Background: a switchgear cell closes its live openings with shutters. A roller on each side of the breaker's truck pushes a shutter lever as the truck is racked in.

Requirements:
- Turns on a fixed steel pin, 15.94 mm in diameter, between a shoulder 38 mm across and a spring clip 23 mm across. They stand 20.4 mm apart.
- The lever bears on its rim. It mustn't rub on the shoulder or slip outward over the clip.
- A guide bar ends 27 mm in front of the pin's axis; stay inside that radius.
- Motion is slow: the racking screw moves the truck 3.5 mm for each turn of the crank.
- Indoors, with occasional grease and years of standing still.
- Quantity: 300 a year, two for each truck.

At 3.5 mm of travel for each turn of the crank, a 42 mm roller makes less than a thirtieth of a turn (3.5/132). A ball bearing would gain nothing, so the roller runs with a plain reamed bore of 16 mm on its pin, with 0.06 mm of play. Its 20 mm length leaves 0.4 mm of end float.

The tread is 42 mm across and 17 mm wide. It stands 2 mm above the pin's 38 mm shoulder all round, so the lever stays clear of that. At the outer end a flange 3 mm thick and 52 mm across keeps the lever off the clip. Its 26 mm radius still passes inside the 27 mm limit. The rims are rounded by 1 mm.

C45 is harder than mild steel and resists the lever's line contact better; zinc plating protects it indoors. Everything is round about one axis, so it is turned and reamed from bar.

CAD program (FreeCAD, mm):

```python
"""Shutter roller."""

import FreeCAD as App
import Part
from FreeCAD import Vector

barrel = Part.makeCylinder(21, 20)
flange = Part.makeCylinder(26, 3, Vector(0, 0, 17))
bore = Part.makeCylinder(8, 20)
piece = barrel.fuse(flange).cut(bore).removeSplitter()

# the foot of the barrel and both rims of the flange
rims = [
    e for e in piece.Edges
    if isinstance(e.Curve, Part.Circle)
    and (e.Curve.Radius > 25 or (e.Curve.Radius > 20 and e.CenterOfMass.z < 1))
]
piece = piece.makeFillet(1, rims)

result = piece
Part.show(result)
```
